This wall forms one long side of a pull-toy's platform box and carries one end of both axles. Measured from the middle of its length, the 2.5 mm axles cross it at 58 mm toward the front and 37 mm toward the rear, and their centres lie level with its lower edge. They go in from below and must turn freely. A wire staple straddles each axle, with 1 mm legs 5 mm apart between centres, reaching 9.25 mm up from the edge.

The deck rests on the upper edge, 26 mm above the axle centres. The end walls take the wall's ends in steps 155.5 mm apart. A hand on the deck presses a front axle seat with 33 N. The toy is used indoors, and 400 walls are needed a year.

The axles arrive from below, so the bearings have to be open. I rout a half-round seat of 3.2 mm diameter into the lower edge at each axle, which leaves 0.7 mm of play on the 2.5 mm wire. The load presses the seat down on the axle, so the staple only has to stop it falling out.

The wall is pine, 155.5 × 26 mm and 6 mm thick. At that thickness 33 N gives 33 / (2.5 × 6) = 2.2 MPa on the wood, which pine can bear across its grain.

The staple legs stand close to the seat, with about half a millimetre of wood between, and would split it if driven blind. They get 0.8 mm pilots, 2.5 mm either side of each axle's centre and 8 mm deep. The last millimetre or so is driven into solid wood for grip.

The part in build123d (millimetres):

```python
"""Side wall. Along X, on its lower edge, which has a seat for each axle and the pilots of their staples."""

from build123d import *

ON_FLOOR = (Align.CENTER, Align.CENTER, Align.MIN)
SIDES = RIGHT, LEFT = -1, 1
FRONT_Y = -58
REAR_Y = 37
SEAT_D = 3.2  # an axle runs in a half-round seat in each side wall
BOX_L = 161.5
WALL_H = 26
WALL_T, REBATE = 6, 3
PILOT_D = 0.8
AXLE_STAPLE = (1, 4, 9)  # wire, inside width, legs from the crown's centre
SIDE_WALL_L = BOX_L - 2 * (WALL_T - REBATE)
STAPLE_PILOTS = [y + s * (AXLE_STAPLE[0] + AXLE_STAPLE[1]) / 2 for y in (FRONT_Y, REAR_Y) for s in SIDES]
STAPLE_PILOT_L = AXLE_STAPLE[2] - 1

with BuildPart() as wall:
    Box(SIDE_WALL_L, WALL_T, WALL_H, align=ON_FLOOR)
    with Locations((FRONT_Y, 0), (REAR_Y, 0)):
        Cylinder(SEAT_D / 2, WALL_T, rotation=(90, 0, 0), mode=Mode.SUBTRACT)
    with Locations(*[(x, 0) for x in STAPLE_PILOTS]):
        Cylinder(PILOT_D / 2, STAPLE_PILOT_L, align=ON_FLOOR, mode=Mode.SUBTRACT)

result = wall.part
```
